Six joints of a robotic hand are each moved by a small motor through a worm and a bronze sector. The joint must stay put when power is off, with greased friction of about 0.1. 3,000 worms a year.

Heights are from the level of the sector's axis, along the worm's axis.

- Sector: 22-tooth wheel, module 0.8, pressure angle 20°, axis 13.6 mm away.
- Bearings: 4 mm bores. The upper bush's flange faces the thread at +3.8 mm, a thrust washer at -3.8 mm. The lower bush spans -7.8 to -9.7 mm.
- Motor shaft: from below, 2.5 mm across with a flat 0.95 mm from its axis. The flat starts at -9.6 mm, the shaft ends at -2.1 mm. No thrust may reach it.
- The housing ends at +7.4 mm; a screwdriver must be able to turn the worm from there.
- Load: 205 N along the axis, 0.215 N m from the motor.

Staying put decides the thread. The centre distance leaves a pitch diameter of 27.2 - 17.6 = 9.6 mm. With a single start the lead angle is atan(0.8 / 9.6) = 4.8°, which locks above a friction of 0.083 x cos 20° = 0.078. Two starts would run back.

Sliding on bronze at 205 N needs a hard, smooth flank, so the worm is turned from 420 steel, hardened, ground and polished. Its 3.97 mm journals run in the 4 mm bores, and the threaded part is 0.14 mm shorter than its room.

A D-shaped socket, 0.04 mm clear all round, slides on the shaft. Its mouth is round for 0.6 mm, so it cannot land on the end of the flat and push the motor. The bore goes right through to let the broach pass. The motor's torque puts only 215 N mm / 10 mm³ = 21 MPa on the journal round it. Bending adds more: the thrust acts 4.8 mm off the axis, the teeth push sideways with 205 x tan 20° = 75 N, and the journals bear at +5.9 mm and, as the worm ends at -9.4 mm inside the lower bush, at some -8.5 mm, which is 14.4 mm apart. The lower bush so bears up to (205 x 4.8 + 75 x 5.9) / 14.4 = 99 N, 4.7 mm below the thread, which makes 99 x 4.7 / 5 mm³ = 93 MPa. Hardened 420 steel yields above 1,000 MPa. The upper end stands 1 mm out of the housing, with a 0.8 mm slot across it.

The part in build123d (millimetres):

```python
"""Worm."""

import math
from build123d import *

MODULE = 0.8
PRESSURE_ANGLE = 20
WORM_PITCH_D = 9.6  # lead angle 4.8 degrees; with the drag of its journals it locks down to a friction of 0.07
LEAD = math.pi * MODULE
WORM_D, WORM_ROOT_D = WORM_PITCH_D + 2 * MODULE, WORM_PITCH_D - 2.5 * MODULE
WORM_HALF, WORM_END, WORM_FOOT, END_PLAY, JOURNAL_D = 3.8, 8.4, 9.4, 0.14, 3.97  # from its middle: thread, upper and lower end
RELEASE_SLOT = (0.8, 1)  # a 3.5 mm screwdriver in the worm's end opens a grip without power
SHAFT_D = 2.5
SHAFT_FLAT = 0.95
SOCKET_L = 7
SOCKET_PLAY = 0.08
SOCKET_RELIEF = 2.6
SOCKET_MOUTH = 0.6  # round, to clear the end of the shaft's flat, so that no thrust reaches the gear head
LEAD_IN = 0.3


def block(xs, ys, zs):
    return Solid.make_box(xs[1] - xs[0], ys[1] - ys[0], zs[1] - zs[0], Plane((xs[0], ys[0], zs[0])))


def across(width):
    return -width / 2, width / 2


def rod(d, start, way, length, draft=0):
    """A cylinder, or with draft a cone that widens along its way."""
    plane = Plane(start, z_dir=way)
    return Solid.make_cone(d / 2, d / 2 + length * math.tan(math.radians(draft)), length, plane) if draft else Solid.make_cylinder(d / 2, length, plane)


def turned(profile):
    """Revolves (diameter, z) points about z."""
    return Solid.revolve(Face(Wire.make_polygon([(d / 2, 0, z) for d, z in profile])), 360, Axis.Z)


def worm_profile(stock, way):
    """(diameter, z) of the upper (1) or lower (-1) half, from its end inward; stock is left on journal and shoulder for grinding."""
    journal, shoulder, end = JOURNAL_D + 2 * stock, WORM_HALF - END_PLAY / 2 + stock, WORM_END if way > 0 else WORM_FOOT
    return [(d, way * z) for d, z in ((journal - 2 * LEAD_IN, end), (journal, end - LEAD_IN), (journal, shoulder), (WORM_D, shoulder))]


def worm_blank(stock=0):
    return turned([(0, WORM_END), *worm_profile(stock, 1), *worm_profile(stock, -1)[::-1], (0, -WORM_FOOT)])


def d_shaft(d, flat, z, length):
    return rod(d, (0, 0, z), (0, 0, 1), length).cut(block((flat, d), (-d, d), (z, z + length)))


slope, outer = math.tan(math.radians(PRESSURE_ANGLE)), WORM_D / 2 + 0.1
half = lambda r: LEAD / 4 + (r - WORM_PITCH_D / 2) * slope
groove = Face(Wire.make_polygon([(r, 0, way * half(r)) for r, way in ((WORM_ROOT_D / 2, -1), (outer, -1), (outer, 1), (WORM_ROOT_D / 2, 1))]))
one_turn = Solid.sweep(groove, Wire([Edge.make_helix(LEAD, LEAD, WORM_PITCH_D / 2)]), is_frenet=True).rotate(Axis.Z, 90)
with BuildPart() as part:
    add(worm_blank())
    for k in range(-3, 3):
        add(Pos(0, 0, k * LEAD) * one_turn, mode=Mode.SUBTRACT)
    add(d_shaft(SHAFT_D + SOCKET_PLAY, SHAFT_FLAT + SOCKET_PLAY / 2, -WORM_FOOT, SOCKET_L), mode=Mode.SUBTRACT)
    add(rod(SOCKET_RELIEF, (0, 0, SOCKET_L - WORM_FOOT), (0, 0, 1), 2 * WORM_END), mode=Mode.SUBTRACT)  # the broach passes right through
    add(rod(SOCKET_RELIEF, (0, 0, -WORM_FOOT), (0, 0, 1), SOCKET_MOUTH), mode=Mode.SUBTRACT)
    add(block(across(WORM_D), across(RELEASE_SLOT[0]), (WORM_END - RELEASE_SLOT[1], WORM_END)), mode=Mode.SUBTRACT)

result = part.part
```
